- Front and both sides of a control console on a cabinet's flat top. A bent hood closes its top and back.
- Datum: middle of the front's lower edge; the user stands at the back, facing the front, and has the far side on the right and the near side on the left.
- The hood is 430 mm wide. Its inner face is flat 211.5 mm up for the first 37 mm, then falls at 52 degrees to 35 mm up, 175.5 mm back.
- The front carries a 22 mm socket 165 mm to the far side, 162 up; a radio receiver on M4 screws 25 and 145 mm to the far side, 196 up; and M4 cable clips 63 to the far side and 115 to the near side, 166 up.
- Handles on the hood, 195 mm to each side, bring in 200 N. The line of each one's upper screw meets the front 158 mm up, 38 degrees off square; a 4 mm key must reach it.
- Cables rise from the cabinet. 200 a year.

Three walls from one sheet leave only two bends and no corner seams at the front. The blank is 1.5 mm DC01, laser-cut with all its holes, and both sides are bent back from the front.

The sides' upper edges follow the hood's inner face: level for 37 mm, then down at 52 degrees. The hood thus rests along its whole length before welding, and the sides support it 20 mm from the handles, where the push comes in. The bottom stays open for the cables.

The upper handle screws lie deep inside, so the front has a 12 mm hole on the line of each. Seen at 38 degrees it still leaves over 8 mm for the key. A plug closes it afterwards.

The socket gets a 22.3 mm hole, and the receiver and clips 4.5 mm holes.

The model, in FreeCAD:

```python
"""Console body. The front and both sides; the hood lies on their edges."""

import FreeCAD as App
import Part
from FreeCAD import Vector
from math import radians, sin, tan

REAR = Vector(1, 0, 0)
SIDES = (-1, 1)
CLEAR = {3: 3.4, 4: 4.5, 5: 5.5, 6: 6.6, 8: 9, 10: 11, 12: 12.5}
BASE_X1 = 664
SHEET = 1.5
SHEET_R = 1.5
CABINET_TOP = 838
BUTTON_HOLE = 22.3
CONSOLE_X0, CONSOLE_X1, CONSOLE_Y, CONSOLE_TOP, CONSOLE_SLOPE = 487, 525, 215, 1051, 52
HANDLE_Y = 195
HANDLE_S = 20
SOCKET, RECEIVER_Y, RECEIVER_Z, RECEIVER_HOLE = (165, 1000), 85, 1034, 60
LOOM_CLIPS_Y, LOOM_CLIP_Z = (63, -115), 1004
ACCESS_HOLE = 12  # a driver reaches each upper handle screw through the console's front
ACCESS_Z = CONSOLE_TOP - HANDLE_S / sin(radians(CONSOLE_SLOPE)) - (CONSOLE_X1 - CONSOLE_X0) / tan(radians(CONSOLE_SLOPE))


def round_bends(shape, x, r):
    """Round the two upright edges at x."""
    edges = [e for e in shape.Edges if abs(e.CenterOfMass.x - x) < 1e-3 and abs(e.CenterOfMass.y) > 1]
    return shape.makeFillet(r, edges)


def holes(shape, spots, way, d, depth):
    return shape.cut([Part.makeCylinder(d / 2, depth, Vector(*spot), way) for spot in spots])


deep, high = BASE_X1 - CONSOLE_X0 - SHEET, CONSOLE_TOP - CABINET_TOP - SHEET
ridge = CONSOLE_X1 - CONSOLE_X0 - SHEET * tan(radians(CONSOLE_SLOPE / 2))

# The outside: the side's outline across the whole width
corners = [(0, 0), (deep, 0), (deep, high - (deep - ridge) * tan(radians(CONSOLE_SLOPE))), (ridge, high), (0, high)]
points = [Vector(x, -CONSOLE_Y, z) for x, z in corners]
body = Part.Face(Part.makePolygon(points + points[:1])).extrude(Vector(0, 2 * CONSOLE_Y, 0))

# Both ends of the slope are round
slope_ends = [e for e in body.Edges
              if abs(e.CenterOfMass.y) < 1e-3 and e.CenterOfMass.x > 1 and e.CenterOfMass.z > 1]
body = body.makeFillet(SHEET_R, slope_ends)
body = round_bends(body, 0, SHEET_R + SHEET)

# The inside, open to the rear, the top and the bottom
inside = Part.makeBox(deep, 2 * (CONSOLE_Y - SHEET), high + 2, Vector(SHEET, SHEET - CONSOLE_Y, -1))
body = body.cut(round_bends(inside, SHEET, SHEET_R))

body = holes(body, [(0, SOCKET[0], SOCKET[1] - CABINET_TOP)], REAR, BUTTON_HOLE, SHEET)
body = holes(body, [(0, RECEIVER_Y + s * RECEIVER_HOLE, RECEIVER_Z - CABINET_TOP) for s in SIDES], REAR, CLEAR[4], SHEET)
body = holes(body, [(0, y, LOOM_CLIP_Z - CABINET_TOP) for y in LOOM_CLIPS_Y], REAR, CLEAR[4], SHEET)
body = holes(body, [(0, s * HANDLE_Y, ACCESS_Z - CABINET_TOP) for s in SIDES], REAR, ACCESS_HOLE, SHEET)

result = body
Part.show(result)
```
